- 2,000 a year of the floor of a racing quadcopter's body, flown outdoors.
- Datum: body centre on the top face; x across, nose at -y.
- Four standoffs, 5.8 mm in diameter, stand on top at (±14.25, ±34.5) mm. M3 screws reach them from below, through the arms.
- The arms lie flat underneath, the front two in one piece and the rear two in another. From each screw a 9 mm wide shank runs outward, slanting 20° towards its end of the body.
- Two board stacks on M2 holes, 20 x 20 mm, centred at y = -13.5 and 16.5 mm.
- Two upright camera cheeks, 1.6 mm thick with inner faces 19 mm apart, stand on top. Each has a square-ended foot 6 mm long and 1.8 mm deep at y = -35 mm, cut to ±0.1 mm. Ahead of y = -42.8 mm they hang below the top face.
- Loads: 16 N of lift at the four motors on the arms' ends, at y = ±46.6 mm, against weight near the middle; 50 N aft on the two feet together.
- Keep it light.

Everything meets this part on two flat faces, so it can be a flat sheet. FR4 insulates the boards, and drilling and routing suit 2,000 a year without a tool.

The feet need 1.8 mm of depth without touching the arms, so I take 2 mm sheet. With all the weight acting at mid-length and the motors 93.2 mm apart lengthwise, the moment is 16 × 93.2 / 4 = 373 N mm. Five pairs of windows leave a truss about 17 mm wide in total at its narrowest, which gives about 33 MPa.

The body is 30.8 mm wide. Lobes at the corners widen it to 40 mm and back up the arm roots where they leave.

The foot slots are 6.2 x 1.8 mm, 0.2 mm longer and wider than the foot, for the scatter of sheet and cutter. Their inner walls are 19 mm apart, in line with the cheeks' inner faces. Cutter reliefs go into the long sides, so the end walls stay flat and take the blow squarely. The nose stops at y = -42.5 mm, just behind the hanging part of the cheeks.

The model, in CadQuery:

```python
"""Main plate. Carries the arms below, and the two board stacks, the standoffs and the cage above.

Here z = 0 is the underside; the top face, where the brief has its datum, is at z = 2.
"""

import math

import cadquery as cq

POST_X, POST_Y = 14.25, 34.5  # standoffs, 28.5 x 69
MAIN_T = 2
CHEEK_T = 1.6
M3_CLEAR = 3.2
M2_CLEAR = 2.2
MAIN_TAIL = (0, 42, 7)
MAIN_SIDE = [(9.5, 37, 6), (13.8, 40.8, 1.6), (15.6, 39.6, 1), (16.5, 37.9, 0.9), (20, 38.4, 1.6), (20, 29, 2),
             (15.4, 25, 7), (15.4, 10.6, 1), (14.4, 9.6, 1), (14.4, -7.6, 1), (15.4, -8.6, 1), (15.4, -26, 7),
             (20, -30, 2), (20, -39.6, 1.6), (16.2, -38.9, 0.9), (15.6, -42.6, 1.5), (13.6, -42.6, 1.2),
             (12, -41.6, 1.5), (10, -42.5, 2)]
STACK_HOLES = 20  # 20 x 20 M2 board pattern
STACK_Y, STACK_PITCH = 1.5, 30  # midway between the flight stack and the video stack; their distance
WINDOW_X = 2.5  # half the width of the spine
STACK_WINDOW = [(1.6, 0, 1), (8.6, -7.6, 1.3), (8.6, 7.6, 1.3)]  # about each stack's centre
MIDDLE_WINDOW = [(WINDOW_X, -8.6, 1), (8.2, -2, 2), (8.2, 2, 2), (WINDOW_X, 8.6, 1)]  # about STACK_Y
END_WINDOW = [(WINDOW_X, 23.6, 1), (8.4, 29, 1.2), (WINDOW_X, 38.6, 1)]  # from STACK_Y toward each end
BAR_L = 19
TAB_PLAY = 0.2  # of a tab in its slot, for the scatter of sheet and router
TAB_SLOT_W = CHEEK_T + TAB_PLAY
FOOT_Y = -35
FOOT_L = 6
FOOT_SLOT_L = FOOT_L + TAB_PLAY
FOOT_SLOT_X = (BAR_L + TAB_SLOT_W) / 2  # puts the slots' inner walls in line with the cheeks' inner faces, BAR_L apart
FOOT_RELIEF_R = 0.55  # cutter relief in that slot's corners
CORNERS = [(1, -1), (-1, -1), (-1, 1), (1, 1)]
POSTS = [(i * POST_X, j * POST_Y) for i, j in CORNERS]
STACKS = [(0, STACK_Y - STACK_PITCH / 2), (0, STACK_Y + STACK_PITCH / 2)]


def rounded(corners):
    """A closed outline from its corners (x, y, radius)."""
    points = [cq.Vector(x, y, 0) for x, y, _ in corners]
    outline = cq.Workplane("XY")
    for i, (x, y, r) in enumerate(corners):
        corner = points[i]
        back = (points[i - 1] - corner).normalized()
        ahead = (points[(i + 1) % len(points)] - corner).normalized()
        half = back.getAngle(ahead) / 2
        start = corner + back * (r / math.tan(half))
        middle = corner + (back + ahead).normalized() * (r / math.sin(half) - r)
        end = corner + ahead * (r / math.tan(half))
        outline = outline.lineTo(start.x, start.y) if i else outline.moveTo(start.x, start.y)
        outline = outline.threePointArc((middle.x, middle.y), (end.x, end.y))
    return outline.close()


def other_side(corners):
    """The corners mirrored in x, for the way back round an outline."""
    return [(-x, y, r) for x, y, r in reversed(corners)]


def other_edge(corners):
    """The corners mirrored in y, for the window at the other end."""
    return [(x, -y, r) for x, y, r in reversed(corners)]


plate = rounded([MAIN_TAIL, *MAIN_SIDE, *other_side(MAIN_SIDE)]).extrude(MAIN_T)

openings = (
    cq.Workplane("XY")
    .center(FOOT_SLOT_X, FOOT_Y)
    .rect(TAB_SLOT_W, FOOT_SLOT_L)
    .extrude(MAIN_T)
    .rarray(1, FOOT_SLOT_L - 2 * FOOT_RELIEF_R, 1, 2)
    .slot2D(TAB_SLOT_W + 2 * FOOT_RELIEF_R, 2 * FOOT_RELIEF_R)
    .extrude(MAIN_T)
)
for x, y in STACKS:
    openings = openings.union(rounded(STACK_WINDOW).extrude(MAIN_T).translate((x, y, 0)))
for window in (MIDDLE_WINDOW, END_WINDOW, other_edge(END_WINDOW)):
    openings = openings.union(rounded(window).extrude(MAIN_T).translate((0, STACK_Y, 0)))
plate = plate.cut(openings).cut(openings.mirror("YZ"))

stack_holes = [(x + i * STACK_HOLES / 2, y + j * STACK_HOLES / 2) for x, y in STACKS for i, j in CORNERS]
plate = plate.cut(cq.Workplane("XY").pushPoints(stack_holes).circle(M2_CLEAR / 2).extrude(MAIN_T))
plate = plate.cut(cq.Workplane("XY").pushPoints(POSTS).circle(M3_CLEAR / 2).extrude(MAIN_T))

result = plate
```
